All positions are in mm from the middle of the cabinet's frame, x to the right and y to the back.
- Job: closes the bottom of a drink station's cabinet and carries light equipment.
- Rests on 30 mm tubes along x, centred at y = ±573 and ±198. Corner posts begin at x = ±558; MIG fillets join them to the tubes, whose walls are 2 mm. Frame screws at (±480, ±573).
- Electrical plate screwed through at (−470, 198), (−240, 198), (−10, 198); splash wall at (148, ±198).
- Two 0.67 kg scanners hang below at (0, ±400): four M5 each on a 76 square, with a 20 mm plug upward.
- Waste canister, 10 l, in a kerb centred at (390, 388), screwed at (295 and 482, 276 and 500).
- A 120 mm fan draws air in through the floor, below the electrics at the back left.
- Drips and damp; 60 a year.

The rails already carry the floor at four lines, so a flat sheet is enough: 1.5 mm galvanised steel, laser cut with every hole in one run and no folds. Zinc copes with damp, and no paint step is needed.

The sheet is 1104 x 1172 mm. That reaches the front and rear rails, and leaves 6 mm to each post. The weld there runs about 3 mm out along the rail's top, so a sheet with only 2 mm to each post would foul it by about 1 mm at each corner. With 6 mm it clears the welds by about 3 mm, slides in from the back and lies flat. The gaps this leaves along the sides are narrower than the air slots. Holes over the rails are 5.5 mm for 4.2 mm tapping screws, which leaves room for weld distortion. The kerb's holes are 3.3 mm, because those screws bite into the sheet itself.

Air comes in through 17 slots, 8 mm wide and 128 mm long, at 20 mm pitch. They open about 170 cm², nearly twice the fan's own 88 cm², and leave 12 mm webs. The scanner plugs pass through 24 mm holes.

The part in CadQuery (millimetres):

```python
"""Floor pan."""

import cadquery as cq

TUBE = 30
FRAME = 1176
RAIL_AT, RAIL_LENGTH = (FRAME - TUBE) / 2, FRAME - 2 * TUBE
FLOOR_SCREWS = (-480, 480)
LOWER_BEARERS = 198
FLOOR_SHEET = 1.5
WELD_ROOM = 6  # to each post, whose weld runs about 3 out along the rail's top
SCANNERS = [(0, -400), (0, 400)]
SCANNER_HOLES = 76
GRILLE_Y = 388
PANEL_AT = (-240, 170)
PANEL_FOOT_SCREWS = [(x, LOWER_BEARERS - PANEL_AT[1]) for x in (-230, 0, 230)]
DIVIDER_AT = (130, 140)
TANK_AT = (390, GRILLE_Y)
TANK_SCREWS = [(92, -112), (92, 112), (-95, -112), (-95, 112)]
DIVIDER_SCREWS = [(18, y - DIVIDER_AT[1]) for y in (-LOWER_BEARERS, LOWER_BEARERS)]


def corners(wide, high=None):
    return [(x * wide / 2, y * (high or wide) / 2) for x in (-1, 1) for y in (-1, 1)]


def moved(points, by):
    return [(x + by[0], y + by[1]) for x, y in points]


FLOOR_FIXINGS = moved(PANEL_FOOT_SCREWS, PANEL_AT) + moved(DIVIDER_SCREWS, DIVIDER_AT)
SCANNER_SCREWS = [p for at in SCANNERS for p in moved(corners(SCANNER_HOLES), at)]

pan = (
    cq.Workplane("XY")
    .rect(RAIL_LENGTH - 2 * WELD_ROOM, FRAME - 4)
    .extrude(-FLOOR_SHEET)
    .edges("|Z")
    .fillet(4)
    .pushPoints([(x, y) for x in FLOOR_SCREWS for y in (-RAIL_AT, RAIL_AT)])
    .hole(5.5)
    .pushPoints(FLOOR_FIXINGS)
    .hole(5.5)
    .pushPoints([(PANEL_AT[0] + 20 * k, 400) for k in range(-8, 9)])
    .slot2D(120 + 8, 8, 90)
    .cutBlind(-FLOOR_SHEET)  # air inlet
    .pushPoints(moved(TANK_SCREWS, TANK_AT))
    .hole(3.3)
    .pushPoints(SCANNERS)
    .hole(24)
    .pushPoints(SCANNER_SCREWS)
    .hole(5.5)
)

result = pan
```
